When a mower's deck meets a bump, its front corners must ride over it before the side walls dig in. Each corner has a 3 mm wall, its outer face 415 mm from the machine's centreline and its front end 539 mm ahead of the spindle. The shoe goes under that wall's lower edge, which is 6 mm below the blades. The chassis stands 434 mm from the centreline and the end of its front axle bolt 428 mm, level with the shoe at some cuts, and at the lowest cut the wall's edge is 14 mm above the ground. One corner may have to carry 560 N while sliding forward over stones and roots. Yearly need: 800.

A runner with a turned-up nose does this. I cut it from 5 mm S235 strip, 30 mm wide, and make one bend. Its flat is 245 mm long and welds to the wall's edge.

The shoe reaches 3 mm outside the wall, so it takes the rubbing, and still clears the chassis by 16 mm and the axle bolt's end by 10 mm. At the lowest cut it leaves 9 mm under it.

The nose is 32 mm long at 30 degrees and rises 16 mm, enough to climb on to a root. Its tip stands 35 mm ahead of the wall. The full 560 N there gives 19 N m, or 155 MPa in the 30 × 5 mm section, below S235's yield.

On the flat, a stone bearing on only 50 mm of the inner edge gives about 65 MPa. Powder coat will wear off the sole, and then the steel wears. Of its 5 mm only 0.8 mm may go: at 4.2 mm the full load on the nose gives 220 MPa, close to yield, and the shoe must be renewed.

The model, in CadQuery:

```python
"""Skid, alike for both sides. Forward is -x; x = 0 is 38 mm ahead of the spindle, y = 0 is the strip's middle, 403 mm from the machine's centreline, and z = 0 is the ground at a cut of 100 mm."""

import math
import cadquery as cq


def polar(r, degrees, centre=(0, 0)):
    return centre[0] + r * math.cos(math.radians(degrees)), centre[1] + r * math.sin(math.radians(degrees))


CUT_Z = 100
WALL_Z = CUT_Z - 6
SKID_X = (-508, -260)
SKID_W = 30
SKID_T = 5
SKID_NOSE = (32, 30)

heel = (SKID_X[0], WALL_Z - SKID_T)
tip = polar(SKID_NOSE[0], 180 - SKID_NOSE[1], heel)

# The bend has the inside radius SKID_T
inside, outside = SKID_T, 2 * SKID_T
bend = (heel[0] + outside * math.tan(math.radians(SKID_NOSE[1] / 2)), heel[1] + outside)
start, middle = 270 - SKID_NOSE[1], 270 - SKID_NOSE[1] / 2

result = (
    cq.Workplane("XZ")
    .moveTo(*tip)
    .lineTo(*polar(outside, start, bend))
    .threePointArc(polar(outside, middle, bend), polar(outside, 270, bend))
    .lineTo(SKID_X[1], heel[1])
    .lineTo(SKID_X[1], WALL_Z)
    .lineTo(*polar(inside, 270, bend))
    .threePointArc(polar(inside, middle, bend), polar(inside, start, bend))
    .lineTo(*polar(SKID_T, 90 - SKID_NOSE[1], tip))
    .close()
    .extrude(SKID_W / 2, both=True)
)
```
